A surveying instrument stores data on a CompactFlash card behind a small door in its plastic side cover. Design the door; 2,500 a year.

Depths count outward from the ledge that carries the door's gasket, heights from the foot of the recess.
- Recess: 50.4 mm wide, 52.2 mm high at its mouth, with 1° of draft. The cover's outside bulges to a depth of about 8.3 mm, and the door should continue it. The bulge is highest at height 15.1 mm, and its radius is 230 mm across and 515 mm up and down.
- Gasket: foam, 1.2 mm thick, to be squeezed to 0.8 mm. It measures 49.8 × 46 mm outside, is 1.8 mm wide, has its middle at height 26.5 mm and runs round a well 4.2 mm deep.
- Hinge: level, at height 4.1 mm and depth 4.4 mm, on M2 set screws put in from the cover's sides. The door opens 90°.
- Latch: a thumb screw with a 14 mm T-shaped head, centred at height 56.1 mm. The head bears at depth 3.8 mm.
- The card socket, 45 × 26 × 8 mm, is bonded inside the door, front at depth 4.4 mm, middle at height 19.9 mm.
- Sun, rain, −20 to 50 °C.

The door is visible and stands in the sun, so I mould it in ASA, like any outdoor housing. It measures 49.5 × 51.3 mm, which leaves about 0.45 mm all round at the face and, with the drafts, 0.34 mm at the rim.

Its face follows the cover's bulge with a 2 mm skin over a hollow back. The rim ends at a depth of 0.8 mm, where hinge and latch hold it, and so gives the gasket its squeeze. Four ribs, 1.2 mm wide and 22 mm high, come down to 4.4 mm and give the card socket flat ground for its adhesive.

The lower edge is rounded to a radius of 3.6 mm about the hinge, so it rolls past the ledge as the door opens. Each end is tapped M2 for a pivot after moulding, which saves slides in the mould.

At the top a round bite of 15 mm diameter takes the latch's head. Its floor is 3 mm thick, and the head presses there, close to the gasket's upper edge.

A visible moulding mustn't be thick in places. Left solid, the lower edge would be about 6 × 7 mm of ASA and the upper 5 × 6 mm, and the face would sink over both, as it would over two ribs 3 mm wide on a 2 mm skin. So both edges are hollowed from behind until only the 2 mm skin is left and, under the middle of the gasket's line, a wall of 1.2 mm, since a thicker one would sink like the wide ribs. Below the lower wall the skin starts 1 mm outside the hinge's line, so that its end stays off the foam as the door opens. Only the floor under the latch, the 2 mm wall that joins it to the face and the last 9 mm at each pivot stay solid, and a little sinking remains at those two corners.

CAD program (CadQuery, mm):

```python
"""Card door. x counts outward, and the gasket's ledge lies at 92.2; z counts up, and the recess's foot lies at 119.9; y is 0 in the middle."""

from math import radians, sqrt, tan
import cadquery as cq

GASKET_GAP = 0.8
CROWN_X = 100.5
CROWN_Z = 135
CROWN_R = 515
CROWN_ACROSS = 230
DOOR_W = 50
DOOR_LEDGE = 92.2
LATCH_SEAT = 96
CARD_DOOR = (146, 51.8, 176, 0.7)
CARD_HINGE_X = 96.6
CARD_HINGE_Z = 124
CARD_LATCH_L = 14
READER_Z = 139.8


def crown(inset):
    """All that lies under the side covers' curved face."""
    top, half = CROWN_X - inset, 50
    edge = top - CROWN_ACROSS + inset + sqrt((CROWN_ACROSS - inset) ** 2 - half ** 2)
    profile = (
        cq.Workplane("XY", origin=(0, 0, CROWN_Z))
        .moveTo(edge, -half)
        .threePointArc((top, 0), (edge, half))
        .lineTo(40, half)
        .lineTo(40, -half)
        .close()
        .val()
    )
    axis = cq.Vector(CROWN_X - CROWN_R, 0, CROWN_Z), cq.Vector(CROWN_X - CROWN_R, 1, CROWN_Z)
    return cq.Solid.makeLoft([profile.rotate(*axis, a) for a in (-16, -8, 0, 8, 16)])


def latch_cone(d, start, end):
    """A round plug on the latch's axis, drawn inward from start to end with 1 degree of draft."""
    length = start - end
    return cq.Solid.makeCone(
        d / 2, d / 2 - length * tan(radians(1)), length, cq.Vector(start, 0, CARD_DOOR[2]), cq.Vector(-1, 0, 0)
    )


DOOR_RIM = DOOR_LEDGE + GASKET_GAP
knuckle = CARD_HINGE_X - DOOR_RIM

room = cq.Workplane("YZ")
for z, h in ((118.75, 10), (146.4, 43.1), (174.05, 10)):  # between them stand the walls under the gasket's line, 1.2 thick at the root
    room = room.union(
        cq.Workplane("YZ", origin=(DOOR_RIM, 0, z))
        .placeSketch(cq.Sketch().rect(45.6, h).vertices().fillet(0.8))
        .extrude(CROWN_X - DOOR_RIM, taper=0.6)
    )
room = room.intersect(cq.Workplane(obj=crown(2)))

# the skin of the rounded lower edge, which stays off the gasket as the door opens
room = room.cut(
    cq.Workplane("XZ")
    .polyline([
        (CARD_HINGE_X + 1, CARD_HINGE_Z - 12),
        (CARD_HINGE_X + 6, CARD_HINGE_Z - 12),
        (CARD_HINGE_X + 6, CARD_HINGE_Z),
        (CARD_HINGE_X + 1.8, CARD_HINGE_Z),
        (CARD_HINGE_X + 1, CARD_HINGE_Z - 1.3),
    ])
    .close()
    .extrude(DOOR_W, both=True)
)

# solid ends for the pivots
room = room.cut(
    cq.Workplane("ZY", origin=(CROWN_X, 0, 0))
    .pushPoints([(118.6, -20.75), (118.6, 20.75)])
    .rect(16, 10)
    .extrude(CROWN_X - DOOR_RIM, taper=0.6)
)

# the latch's floor and the wall round it
room = room.cut(cq.Workplane(obj=latch_cone(CARD_LATCH_L + 5, CROWN_X, DOOR_RIM)))

# ribs that carry the card's socket
room = room.cut(
    cq.Workplane("ZY", origin=(CROWN_X - 2, 0, 0))
    .pushPoints([(READER_Z, y) for y in (-18, -6, 6, 18)])
    .rect(22, 1.2)
    .extrude(CROWN_X - 2 - CARD_HINGE_X, taper=1)
)

# the door's block leans in both ways from the hinge's line
door_w, door_h, door_r = DOOR_W - 0.5, CARD_DOOR[1] - 0.5, CARD_DOOR[3] - 0.25
door = (
    cq.Workplane("YZ", origin=(CARD_HINGE_X, 0, CARD_DOOR[0]))
    .placeSketch(cq.Sketch().rect(door_w, door_h).vertices().fillet(door_r))
    .extrude(CROWN_X + 1 - CARD_HINGE_X, taper=0.6)
    .union(
        cq.Workplane("ZY", origin=(CARD_HINGE_X, 0, CARD_DOOR[0]))
        .placeSketch(cq.Sketch().rect(door_h, door_w).vertices().fillet(door_r))
        .extrude(knuckle, taper=0.6)
    )
    .intersect(cq.Workplane(obj=crown(0)))
)

# the lower edge, rounded about the hinge
below_hinge = (
    cq.Workplane("XZ")
    .center(CARD_HINGE_X, CARD_HINGE_Z - 4)
    .rect(12, 8)
    .extrude(DOOR_W, both=True)
    .cut(
        cq.Workplane("XZ")
        .center(CARD_HINGE_X, CARD_HINGE_Z)
        .circle(knuckle)
        .extrude(DOOR_W, both=True)
    )
)
door = (
    door.cut(below_hinge)
    .cut(room)
    .cut(cq.Workplane(obj=latch_cone(CARD_LATCH_L + 1, CROWN_X + 1, LATCH_SEAT)))
)

# M2 holes for the pivots, tapped 6.5 deep
pivot_hole = (
    cq.Workplane("XY", origin=(CARD_HINGE_X, -(DOOR_W / 2 - 0.25), CARD_HINGE_Z))
    .polyline([(0, -0.5), (1, -0.5), (1, 6.5), (0.8, 6.5), (0.8, 7.3), (0, 7.78)])
    .close()
    .revolve(360, (0, 0), (0, 1))
)

result = door.cut(pivot_hole).cut(pivot_hole.mirror("XZ"))
```
